A pool robot is pushed by a water jet from either end. This flap closes the idle nozzle and swings open when its own jet starts. Two per robot, 60,000 a year.

The datum is the nozzle's axis and the flat face of its collar. The bore is 45 mm and the face reaches 69 mm diameter. The hinge pin, 2 mm thick, lies 28.5 mm below the axis and 4.5 mm in front of the face, between two lugs 22.6 mm apart. A return spring sits on the middle of the pin. Its coil is 3.6 mm across and 4.2 mm long, and one leg pushes outward on the flap 1.8 mm in front of the pin's axis, up to 4.5 mm below it. A cradle 2.4 mm wide supports the coil from the face.

The flap must stop by itself at 60 degrees, where the jet turns it with at most 70 N mm. Stay within the collar's 76 mm circle, which is gripped by hand. Expect sun and chlorine.

Sun and pool water point to ASA, and 60,000 a year to injection moulding, with a side pin for the hinge bore.

The lid is a 66 mm disc, 2 mm thick in its dished middle, with a rim 3.8 mm high that stiffens it. It is cut straight 24.4 mm below the axis to make way for the hinge, which still covers the bore by 1.9 mm. A groove 1.6 mm deep in the back thins the rim, and leaves a land of about 4 mm round the bore.

The knuckle is 22 mm wide, 0.3 mm clear of each lug, with a 2.3 mm bore so that it swings freely. In its middle a hood 7.6 mm wide covers the spring in a 4.8 mm slot, and its roof takes the spring's leg.

The roof runs on as a tail, 6.2 mm past the pin, which meets the collar's face at exactly 60 degrees. There 70 N mm over 4.7 mm gives 15 N. On the tail's free 1.9 mm that makes at most 5 MPa.

The part in build123d (millimetres):

```python
"""Nozzle flap. z = 0 is the collar's face."""

import math
from build123d import *

SUB = Mode.SUBTRACT
DRAFT = 1
LID_D, LID_OPEN = 66, 60  # nozzle flap
HINGE_R, HINGE_X, HINGE_W, HINGE_PIN_D, HOOD_W = 28.5, 4.5, 22, 2, 7.6  # off the nozzle's axis and off the collar's face


def sin(degrees):
    return math.sin(math.radians(degrees))


def cos(degrees):
    return math.cos(math.radians(degrees))


def tan(degrees):
    return math.tan(math.radians(degrees))


def polar(r, degrees):
    return r * cos(degrees), r * sin(degrees)


def arc(through, end):
    return "arc", through, end


def edges_of(start, *steps):
    edges = []
    for step in steps:
        kind, *points = step if isinstance(step[0], str) else ("line", step)
        edges.append({"line": Edge.make_line, "arc": Edge.make_three_point_arc, "bow": Edge.make_bezier}[kind](start, *points))
        start = points[-1]
    return edges


def outline(*steps):
    """A closed sketch of lines, arcs and bows."""
    last = steps[-1][-1] if isinstance(steps[-1][0], str) else steps[-1]
    edges = edges_of(*steps, *([] if last == steps[0] else [steps[0]]))
    face = Face(Wire(edges))
    return face if face.normal_at().Z > 0 else Face(Wire([e.reversed() for e in edges[::-1]]))


def oblong(x0, x1, y0, y1, r=0):
    face = outline((x0, y0), (x1, y0), (x1, y1), (x0, y1))
    return face.fillet_2d(r, face.vertices()) if r else face


def sector(r0, r1, a0, a1):
    mid = (a0 + a1) / 2
    return outline(polar(r0, a0), polar(r1, a0), arc(polar(r1, mid), polar(r1, a1)), polar(r0, a1), arc(polar(r0, mid), polar(r0, a0)))


def along_z(face, root, tip, draft=0):
    """A sketch extruded from root to tip; it narrows toward the tip by the draft."""
    if tip < root:
        return along_z(face, -root, -tip, draft).mirror(Plane.XY)
    solid = Solid.extrude_taper(face, (0, 0, tip - root), draft) if draft else Solid.extrude(face, (0, 0, tip - root))
    return solid.translate((0, 0, root))


def block(x0, x1, y0, y1, root, tip, draft=0, r=0):
    return along_z(oblong(min(x0, x1), max(x0, x1), min(y0, y1), max(y0, y1), r), root, tip, draft)


def peg(at, way, d, length, draft=0):
    """A boss, pin or hole of diameter d at its root."""
    plane = Plane(at, z_dir=way)
    return Solid.make_cone(d / 2, d / 2 - length * tan(draft), length, plane) if draft else Solid.make_cylinder(d / 2, length, plane)


def turned(*steps):
    """A section in (radius, z), revolved about z."""
    return Solid.revolve(outline(*steps).rotate(Axis.X, 90), 360, Axis.Z)


r, chord, roof, hood = LID_D / 2, 4 - HINGE_R, 1.8, HOOD_W / 2
tail = (HINGE_X + roof * cos(LID_OPEN)) / sin(LID_OPEN)
knuckle = lambda d, half: peg((-half, -HINGE_R, HINGE_X), (1, 0, 0), d, 2 * half)
with BuildPart() as flap:
    add(turned((0, 0), (r, 0), (r - 0.05, 2.6), (r - 1.2, 3.8), (28, 3.8), (27.4, 3), (24.6, 2.9), (23.6, 2), (0, 2)))
    add(along_z(sector(26.6, 31, -43, 223), -1, 1.6), mode=SUB)
    add(block(-40, 40, -40, chord + 0.1, 6, -1, DRAFT), mode=SUB)
    leaf = knuckle(6.2, 15).fuse(block(-15, 15, -HINGE_R, chord + 2.2, 1.6, HINGE_X - 0.2))
    add([leaf.intersect(block(-HINGE_W / 2, HINGE_W / 2, -40, 0, 1, 9, DRAFT)).solid(), knuckle(8.4, hood)])
    # hood over the spring, with the tail that stops the flap
    add([block(-hood, hood, -HINGE_R - reach, -HINGE_R, HINGE_X + low, HINGE_X + 4) for reach, low in ((tail, roof), (4.3, 0))])
    add(block(1.4 - hood, hood - 1.4, -40, -HINGE_R + 2.5, -1, HINGE_X + roof, DRAFT), mode=SUB)
    add(knuckle(HINGE_PIN_D + 0.3, 20), mode=SUB)

result = flap.part
```
